Between a pipe crawler's tractor and its X-ray head runs a short bar that pushes, pulls and half carries the head. Take the pitch axis, a cross pin of 8 mm, as datum. The tractor's foot, a flat 30 mm wide, ends 121.5 mm behind it.

On the pin swings a joint with a tongue 12 mm thick and a spring washer on each side, 0.6 mm thick when working. At 20° of pitch the tongue sweeps 23 mm back from the axis; its collar then meets the bar's top, 11 mm above the axis. A vertical 10 mm mast rod stands 46 mm behind the pin, is changed by hand and clamped from the side. Loads at the pin are 620 N lengthwise and 65 N downward, plus a 50 N sideways shove 747 mm ahead. It works wet and ungreased outside the joint; 60 a year.

I start from 22 mm square 304 bar, sawn to 145.5 mm. Its top face is then already 11 mm above the pin, where the collar needs its stop. Stainless welds to the foot and needs no coating that the mast rod would scrape off.

A 13.2 mm slot makes the fork: 12 for the tongue and 0.6 for each washer. It runs 26 mm behind the pin, past the tongue's 23 mm sweep, with 3.5 mm corners that an ordinary cutter leaves. The cheeks are 4.4 mm thick. Beside the pin hole they keep 2 x 14 x 4.4 = 123 mm², so 620 N gives 5 MPa. The shove pulls one cheek with 50 x 747 / 17.6 = 2.1 kN, which is 34 MPa there. At the foot the downward load gives 65 x 121.5 / 1775 = 4.4 MPa, and the shove 50 x 868.5 / 1775 = 24 MPa.

The mast's bore is 10.1 mm, right through, so the rod can slide. An M5 thread from one side takes its clamp screw.

The part in build123d (millimetres):

```python
"""Drawbar. About the pitch pin."""

from build123d import *

Y = Vector(0, 1, 0)
Z = Vector(0, 0, 1)
DOWN = (Align.CENTER, Align.CENTER, Align.MAX)
NOSE = 1190
GUIDE_T = 12
GUIDE_GROOVE = (30.5, 1.5)
UPRIGHT_BACK_T = 1
UPRIGHT_X = NOSE + UPRIGHT_BACK_T
FOOT_X = UPRIGHT_X + GUIDE_T - GUIDE_GROOVE[1]
FOOT_T = 15
BAR = 22
BAR_X = FOOT_X + FOOT_T
GIMBAL_X = 1338
FORK = (13.2, 26, 24)
PITCH_PIN = 8
MAST_X = 1292
SOCKET_BORE = (10.1, 115)


def spot(point, way=Z, across=None):
    """A place whose z points along way, and whose x along across."""
    return Plane(origin=point, z_dir=way, x_dir=across).location


gap, behind, before = FORK
with BuildPart() as bar:
    with Locations((before, 0, 0)):
        Box(GIMBAL_X + before - BAR_X, BAR, BAR, align=(Align.MAX, Align.CENTER, Align.CENTER))
    with BuildSketch():
        with Locations((before, 0)):
            RectangleRounded(2 * (before + behind), gap, 3.5)
        with Locations((MAST_X - GIMBAL_X, 0)):  # takes the mast rod
            Circle(SOCKET_BORE[0] / 2)
    extrude(amount=BAR, both=True, mode=Mode.SUBTRACT)
    with Locations(spot((0, 0, 0), Y)):
        Hole(PITCH_PIN / 2)
    with Locations(spot((MAST_X - GIMBAL_X, BAR / 2, 0), Y)):
        Cylinder(2.5, BAR / 2, align=DOWN, mode=Mode.SUBTRACT)  # M5

result = bar.part
```
